This part turns up to 23.8° on a 2 mm pin and swings a circuit breaker's moving contact closed. From the pin, with x toward the rail, y up and the pole off, it carries a 4.3 mm thick catch with a 3.5 mm bore at (1.4, -11.0), which loads it with 28 N while the breaker is on, and a 1.5 mm thick contact arm with a 2.9 mm hole at (8.3, -5.0). The open arm's heel needs a stop at (3.6, -5.0) and a latch spring's leg an anchor just below it, the latch rests on it at (-3.1, -2.4), and a 2.4 mm case peg at (-3.6, -8.0) ends its travel; if the contacts weld, it must enter a gap in the handle drum's rim, 5.3 mm in radius round (-8.5, 2.5), and bar it from off against 100 N (40 N x 12.2 / 4.8 mm), 1.5 million a year.

Several parts hinge or rest on this one, all on parallel axes, so I mould it in one piece with its pegs along the pin's direction. PBT-GF30 is stiff, insulates and hardly swells with moisture, which keeps the pegs in place.

A 2.5 mm plate lies beside the contact arm. From the hub to the catch's peg it thickens to a 4.2 mm spine with a rib behind, because that is the path of the lasting thrust. The peg is 3.4 mm thick. With 28 N at the middle of the catch, 2.25 mm from the spine, it bends at 28 x 2.25 / 3.7 = 17 MPa, low enough for a plastic that is loaded for years.

The arm turns on a 2.8 mm peg. One 2.4 mm post stops its heel and anchors the spring's leg. The spine's edge forms the shoulder on which the latch rests.

A 1.6 mm wide horn reaches into the drum's gap. Its strength against 100 N must be tested.

CAD program (FreeCAD, mm):

```python
"""Carrier."""

import math

import FreeCAD as App
import Part
from FreeCAD import Vector

DRAFT = 0.6
DRUM_W = 10.4
PIVOT_D = 2
HUB_R = 2.4
PEG_R = 1.2
INNER, OUTER, HUB_END = 0.9, 3.4, DRUM_W / 2  # levels: carrier and latch lie to either side of the arm
LEAN = App.Rotation(Vector(0, 0, 1), -47)
HOOK_L = 6.5
CATCH_L = 9
HOOK_FACE = -0.3
CATCH_AT = LEAN.multVec(Vector(CATCH_L, -HOOK_L, 0))
CATCH_PEG_R = 1.7
PLAY = 0.06
HORN = (Vector(0, 2, 0), Vector(-2.6, 4.8, 0))
ARM_AT = Vector(8.3, -5, 0)
REST_AT = ARM_AT + Vector(-4.7, -PEG_R, 0)  # post for the open arm's heel and the latch spring's leg


def inset(height):
    """How far the mould's draft brings a wall in over a height."""
    return abs(height) * math.tan(math.radians(DRAFT))


def drafted_polygon(points, z, height, radius=0):
    """Drafted prism on counterclockwise points at level z; radius rounds its corners."""
    normals = []  # inward, of the side that ends at each point
    for i, point in enumerate(points):
        side = (point - points[i - 1]).normalize()
        normals.append(Vector(-side.y, side.x, 0))
    wires = []
    for h in (0, height):
        corners = []
        for i, point in enumerate(points):
            n1, n2 = normals[i], normals[(i + 1) % len(points)]
            miter = (n1 + n2) * (1 / (1 + n1.dot(n2)))
            base = point + Vector(0, 0, z + h)
            if radius:
                r = math.copysign(radius, n1.cross(n2).z)  # negative in a hollow corner
                centre = base + miter * r
                middle = (n1 + n2).normalize()
                corners.append([centre + n * (inset(h) - r) for n in (n1, middle, n2)])
            else:
                corners.append([base + miter * inset(h)])
        edges = []
        for i, corner in enumerate(corners):
            edges.append(Part.LineSegment(corners[i - 1][-1], corner[0]).toShape())
            if radius:
                edges.append(Part.Arc(*corner).toShape())
        wires.append(Part.Wire(edges))
    return Part.makeLoft(wires, True, True)


def drafted_slot(start, end, width, z, height):
    """Drafted slot between two arc centres."""
    wires = []
    for h in (0, height):
        a = start + Vector(0, 0, z + h)
        b = end + Vector(0, 0, z + h)
        along = (end - start).normalize() * (width / 2 - inset(h))
        across = Vector(-along.y, along.x, 0)
        wires.append(Part.Wire([
            Part.LineSegment(a - across, b - across).toShape(),
            Part.Arc(b - across, b + along, b + across).toShape(),
            Part.LineSegment(b + across, a + across).toShape(),
            Part.Arc(a + across, a - along, a - across).toShape(),
        ]))
    return Part.makeLoft(wires, True, True)


def drafted_disc(at, radius, z, height):
    """Drafted round boss."""
    return Part.makeCone(radius, radius - inset(height), abs(height),
                         at + Vector(0, 0, z), Vector(0, 0, math.copysign(1, height)))


shoulder = [LEAN.multVec(Vector(HOOK_FACE, y, 0)) for y in (-1.5, -5)]  # the latch rests on it, and is thrown by it to trip the other poles
spine = shoulder + [  # carries the catch's thrust from its peg to the hub
    Vector(-2.2, -5.5, 0),
    CATCH_AT - Vector(2.3, 0.4, 0),
    CATCH_AT + Vector(2.3, 0, 0),
    Vector(3.3, -7, 0),
    Vector(2, -5, 0),
    Vector(2, 0, 0),
]
plate = [
    Vector(-HUB_R, HUB_R, 0),
    Vector(-HUB_R, -13.6, 0),
    Vector(3.6, -13.6, 0),
    Vector(12, -7.5, 0),
    Vector(12, -3, 0),
    Vector(HUB_R, -3, 0),
    Vector(HUB_R, HUB_R, 0),
]

part = drafted_polygon(plate, -INNER, INNER - OUTER, 2)
solids = [
    drafted_polygon(spine, -INNER, INNER - OUTER),
    drafted_slot(HORN[0], HORN[1], 1.6, -INNER, INNER - OUTER),
]

spine_h = 2 * INNER - 0.1
solids += [
    drafted_polygon(spine, -INNER, spine_h),
    drafted_disc(Vector(0, 0, 0), 2.1, -INNER, spine_h),
    drafted_disc(CATCH_AT, 2.4, -INNER, spine_h),
]

# hub, and a rib behind the spine
solids += [
    drafted_disc(Vector(0, 0, 0), 2.1, -OUTER, OUTER - HUB_END),
    drafted_slot(Vector(0, 0, 0), CATCH_AT, 1.6, -OUTER, OUTER - HUB_END),
]

for at, radius, top in [(CATCH_AT, CATCH_PEG_R, HUB_END), (ARM_AT, PEG_R + 0.2, OUTER), (REST_AT, PEG_R, HUB_END)]:
    solids.append(drafted_disc(at, radius, -INNER, top + INNER))

part = part.multiFuse(solids).removeSplitter()
part = part.cut(Part.makeCylinder(PIVOT_D / 2 + PLAY, DRUM_W + 2, Vector(0, 0, -HUB_END - 1)))

result = part
Part.show(result)
```
